One part joins the motor, plastic bowl and six springs of a wet, gritty finishing machine, 500 a year, shaken at 28.75 Hz by 1.36 kN at each end of the motor. Heights from the springs' seats, radii from the centre line: M8 spring screws, 157 mm, every 60° from 30°; a 146 mm motor rim, shouldered at -8 mm, held by four M8 hangers, 98 mm, from 35°; weights of 65 mm radius on its shaft, which ends at 44 mm; an M4 earth screw, 108 mm, 100°. The bowl's pads rest at 36 mm, 129 to 165 mm out, its four rubber-lined 25 mm sockets, 62 mm, from 80°, end at 106 mm, and an M12 rod with a 30 mm sleeve stands at 86 mm; the chute dips to 23 mm at 340°, 169 mm out, the drain elbow to 15 mm at 106°, 138 mm out.

So many seats at different heights would make a long weldment. Sand cast in A356 they need one pattern and cores, and the shaking body stays light. Web and dome are about 10 mm thick, the ring that carries seats and springs 15 mm, falling to 10 mm at its outer edge, with 2° of draft, 1° on the dome.

The dome clears the weights by 3 mm and the shaft's end by 6 mm. A turned seat, 146.2 mm wide and 6 mm deep, centres the motor.

Six bowl seats rise to 36 mm, cored hollow to walls about 8 mm thick. Two span 21° instead of 35°, beside chute and drain. The spring boss near the chute is 22 mm tall, the others 30 mm, and a channel at 11 mm height leaves 4 mm under the elbow.

Four pegs, 20 mm at the tip, centre and drive the bowl. They stay as cast, since the rubber takes up the scatter. The M12 hole is blind, with 6 mm of metal below it, so nothing drips on the motor. Ribs 8 mm thick tie the dome to four seats.

The model, in build123d:

```python
"""Bowl plate."""

import functools
import math
from build123d import *

ROTO_SKIN_R = 1.5
SPRING_COUNT, SPRING_CIRCLE_R, SPRING_START = 6, 157, 30
MOTOR_D = 146
PLATE_BOND_ANGLE = 100
PLATE_BOND_R = 108
PLATE_R, PLATE_RIM_T, PLATE_RING_R, PLATE_RING_T, PLATE_CHAMFER = 182, 10, 171, 15, 1
PLATE_WEB_R, PLATE_WEB_T = 117, 10
DOME_IN_R, DOME_R, DOME_IN_H, DOME_H, ROD_BOSS_R, ROD_BOSS_H = 68, 78, 50, 60, 18, 86
PEG_D, PEG_H, PEG_TIP_R, PEG_CIRCLE_R, PEG_COUNT, PEG_START = 20, 38, 2, 62, 4, 80  # on the dome; they centre and drive the bowl
SKIRT_R, SKIRT_H, MOTOR_SEAT_D, MOTOR_SEAT_DROP, MOTOR_SEAT_LEAD = 81, 14, MOTOR_D + 0.2, 8, 1
CAST_DRAFT, DOME_DRAFT, CAST_FILLET, RIB_FILLET, SKIRT_BLEND_R = 2, 1, 3, 2.5, 4
LEAN, DOME_LEAN = (math.tan(math.radians(draft)) for draft in (CAST_DRAFT, DOME_DRAFT))
SEAT_IN_R, SEAT_OUT_R, SEAT_H, SEAT_ARC, SEAT_CORNER_R = 128, 166, 36, 35, 3
SEAT_WALL, SEAT_ROOF, SEAT_POCKET_R, SEAT_POCKET_DRAFT = 6, 7, 8, 5  # the seats are hollow from below
SHORT_SEAT_ARC = 21  # beside the chute and the drain
SEAT_ANGLES = [60, 180, 240, 300]
SHORT_SEAT_ANGLES = [a + (SEAT_ARC - SHORT_SEAT_ARC) / 2 for a in (0, 120)]
SEATS = [(SEAT_ARC, angle) for angle in SEAT_ANGLES] + [(SHORT_SEAT_ARC, angle) for angle in SHORT_SEAT_ANGLES]
SPRING_BOSS_D, SPRING_BOSS_H, BOSS_RECESS_D, BOSS_RECESS_H = 29, 30, 21, 3
LOW_BOSS_ANGLE, LOW_BOSS_H = 330, 22  # under the bowl's chute
SPRING_BOSSES = [(angle, LOW_BOSS_H if angle == LOW_BOSS_ANGLE else SPRING_BOSS_H) for angle in range(SPRING_START, 360, 360 // SPRING_COUNT)]
CHANNEL_FROM, CHANNEL_W, CHANNEL_Z = 104, 32, 11  # under the drain's elbow
PLATE_RIB_T, PLATE_RIB_H, PLATE_RIB_ANGLES = 8, 20, [7, 60, 180, 240]  # from the dome to four of the seats
HANGER_D, HANGER_COUNT, HANGER_CIRCLE_R, HANGER_START = 8, 4, 98, 35
HANGER_BOSS_D = 20
HANGER_BOSS_H = 22
BOWL_TURN = -20
DRAIN_ANGLE = 126
ROD_D = 12
ROD_CORE_D, ROD_TAP_DEPTH, ROD_DRILL_DEPTH = 10.2, 27, 30  # blind, so that nothing drips on the motor
CLEAR = {4: 4.5, 8: 9, 12: 12.5, 16: 16.5}
THREAD_MOUTH = 0.5
ON = (Align.CENTER, Align.CENTER, Align.MIN)
FLIP = Rot(180, 0, 0)
CHANNEL_IN_PLATE = Rot(0, 0, BOWL_TURN + DRAIN_ANGLE) * Pos(CHANNEL_FROM, 0, CHANNEL_Z)


def outline(corners):
    with BuildSketch() as sketch:
        Polygon(*[corner[:2] for corner in corners], align=None)
        for x, y, *radius in corners:
            if any(radius):
                fillet(sketch.vertices().sort_by_distance((x, y, 0))[0], radius[0])
    return sketch.sketch


def both_sides(half):
    return half + [(-x, *rest) for x, *rest in reversed(half)]


def inset(corners, wall):
    """The section one wall further in; its corners run anticlockwise."""
    inner = []
    for before, (r, z, *radius), after in zip(corners[-1:] + corners, corners, corners[1:] + corners[:1]):
        come, go = Vector(r - before[0], z - before[1]).normalized(), Vector(after[0] - r, after[1] - z).normalized()
        shift = Vector(-come.Y - go.Y, come.X + go.X) * (wall / (1 + come.dot(go)))
        rounded = sum(radius) - wall * math.copysign(1, come.cross(go).Z)
        inner.append((r + shift.X, z + shift.Y, max(rounded, ROTO_SKIN_R)) if r else (0, z + shift.Y))
    return inner


def turned(corners, wall=0):
    """A section revolved about z; with wall, the room inside it."""
    with BuildPart() as part:
        with BuildSketch(Plane.XZ):
            add(outline(inset(corners, wall) if wall else corners))
        revolve(axis=Axis.Z)
    return part.part


def seat_outline(arc, inset=0, corner=SEAT_CORNER_R):
    """A bowl seat in plan, about +x."""
    half_width = PLATE_R * math.tan(math.radians(arc / 2))
    apex = inset / math.sin(math.radians(arc / 2))
    with BuildSketch() as sketch:
        Circle(SEAT_OUT_R - inset)
        Circle(SEAT_IN_R + inset, mode=Mode.SUBTRACT)
        Polygon((-apex, 0), (-apex - PLATE_R, half_width), (-apex - PLATE_R, -half_width), align=None, mode=Mode.INTERSECT)
        fillet(sketch.vertices(), corner)
    return sketch.sketch.rotate(Axis.Z, 180)


def peg(length, skin=0):
    """A drive peg below its tip, which lies on z = 0; with skin, so much larger all round."""
    r = PEG_D / 2 + skin
    return turned([(0, -length), (r + LEAN * length, -length), (r - LEAN * skin, skin, PEG_TIP_R + skin), (0, skin)])


def plate_body(stock=0):
    """The plate without its hollows and holes; with stock on the faces that are machined, its pattern."""
    under, skirt, top, rib_lean = -stock, -SKIRT_H - stock, ROD_BOSS_H + stock, LEAN * PLATE_RIB_H / 2
    rib = outline(both_sides([(PLATE_RIB_T / 2 + rib_lean, 1), (PLATE_RIB_T / 2 - rib_lean, PLATE_RIB_H, 2)]))
    with BuildPart() as bosses:
        for arc, angle in SEATS:
            extrude(Pos(0, 0, PLATE_WEB_T) * Rot(0, 0, angle) * seat_outline(arc), amount=SEAT_H + stock - PLATE_WEB_T, taper=CAST_DRAFT)
        for d, h, circle in (*[(SPRING_BOSS_D, h, (SPRING_CIRCLE_R, 1, angle)) for angle, h in SPRING_BOSSES],
                             (HANGER_BOSS_D, HANGER_BOSS_H, (HANGER_CIRCLE_R, HANGER_COUNT, HANGER_START))):
            with PolarLocations(*circle):
                Cone(d / 2 + LEAN * h, d / 2 - LEAN * stock, h + stock, rotation=(0, 0, 180), align=ON)
        with Locations((0, 0, DOME_H + PEG_H)), PolarLocations(PEG_CIRCLE_R, PEG_COUNT, PEG_START):
            add(peg(PEG_H + DOME_H - DOME_IN_H), rotation=(0, 0, 180))
    with BuildPart() as ribs:
        for angle in PLATE_RIB_ANGLES:
            extrude(Rot(0, 0, angle) * (Plane.YZ.offset(DOME_R - 4) * rib), amount=SEAT_IN_R - DOME_R + 8)
    with BuildPart() as part:
        add(turned([(0, skirt), (SKIRT_R - LEAN * stock, skirt), (SKIRT_R + LEAN * (SKIRT_H - stock), under, SKIRT_BLEND_R),
                    (PLATE_R + LEAN * stock, under), (PLATE_R - LEAN * PLATE_RIM_T, PLATE_RIM_T, 2), (PLATE_RING_R, PLATE_RING_T, 6),
                    (PLATE_WEB_R + PLATE_RING_T - PLATE_WEB_T, PLATE_RING_T, 4), (PLATE_WEB_R, PLATE_WEB_T, 5),
                    (DOME_R + DOME_LEAN * (DOME_H - PLATE_WEB_T), PLATE_WEB_T, 4), (DOME_R, DOME_H, 10),
                    (ROD_BOSS_R + LEAN * (ROD_BOSS_H - DOME_H), DOME_H, 5), (ROD_BOSS_R - LEAN * stock, top), (0, top)]), rotation=(0, 0, 105))
        add(bosses.part)
        fillet(part.edges(Select.NEW), CAST_FILLET)
        add(ribs.part)
        fillet(part.edges(Select.NEW), RIB_FILLET)
    return part.part


def dome_room(stock=0):
    """The upper weights turn in it; they are keyed, and need no setting."""
    skirt = -SKIRT_H - stock
    return turned([(0, skirt), (DOME_IN_R + DOME_LEAN * (DOME_IN_H - skirt), skirt), (DOME_IN_R, DOME_IN_H, 5), (0, DOME_IN_H)])


@functools.cache
def seat_pocket(arc):
    with BuildPart() as part:
        extrude(Pos(0, 0, -SEAT_ROOF) * seat_outline(arc, SEAT_WALL, SEAT_POCKET_R), amount=SEAT_H, taper=SEAT_POCKET_DRAFT)
        fillet(part.faces().sort_by(Axis.Z)[-1].edges(), CAST_FILLET)
    return part.part


with BuildPart() as part:
    add(plate_body())
    chamfer(part.edges().filter_by(GeomType.CIRCLE).sort_by(SortBy.RADIUS)[-1], PLATE_CHAMFER)
    add(dome_room(), mode=Mode.SUBTRACT)
    add([Rot(0, 0, angle) * seat_pocket(arc) for arc, angle in SEATS], mode=Mode.SUBTRACT)
    with Locations((0, 0, -SKIRT_H)):  # seat for the motor's end shield
        Hole(MOTOR_SEAT_D / 2, SKIRT_H - MOTOR_SEAT_DROP)
        Cone(MOTOR_SEAT_D / 2 + MOTOR_SEAT_LEAD, MOTOR_SEAT_D / 2, MOTOR_SEAT_LEAD, align=ON, mode=Mode.SUBTRACT)
    with Locations((0, 0, ROD_BOSS_H)):
        CounterSinkHole(ROD_D / 2, ROD_D / 2 + THREAD_MOUTH, ROD_TAP_DEPTH, 90)
        Hole(ROD_CORE_D / 2, ROD_DRILL_DEPTH)
    with Locations(*[Rot(0, 0, angle) * Pos(SPRING_CIRCLE_R, 0, h) for angle, h in SPRING_BOSSES]):
        CounterBoreHole(CLEAR[8] / 2, BOSS_RECESS_D / 2, BOSS_RECESS_H, SPRING_BOSS_H)
    with PolarLocations(HANGER_CIRCLE_R, HANGER_COUNT, HANGER_START), Locations(FLIP):  # M8
        CounterSinkHole(HANGER_D / 2, HANGER_D / 2 + THREAD_MOUTH, HANGER_BOSS_H, 90)
    with Locations(CHANNEL_IN_PLATE):
        Box(PLATE_R, CHANNEL_W, PLATE_RING_T, align=(Align.MIN, Align.CENTER, Align.MIN), mode=Mode.SUBTRACT)
    with PolarLocations(PLATE_BOND_R, 1, PLATE_BOND_ANGLE):  # M4 for the earth lead
        Hole(2, PLATE_WEB_T)

result = part.part
```
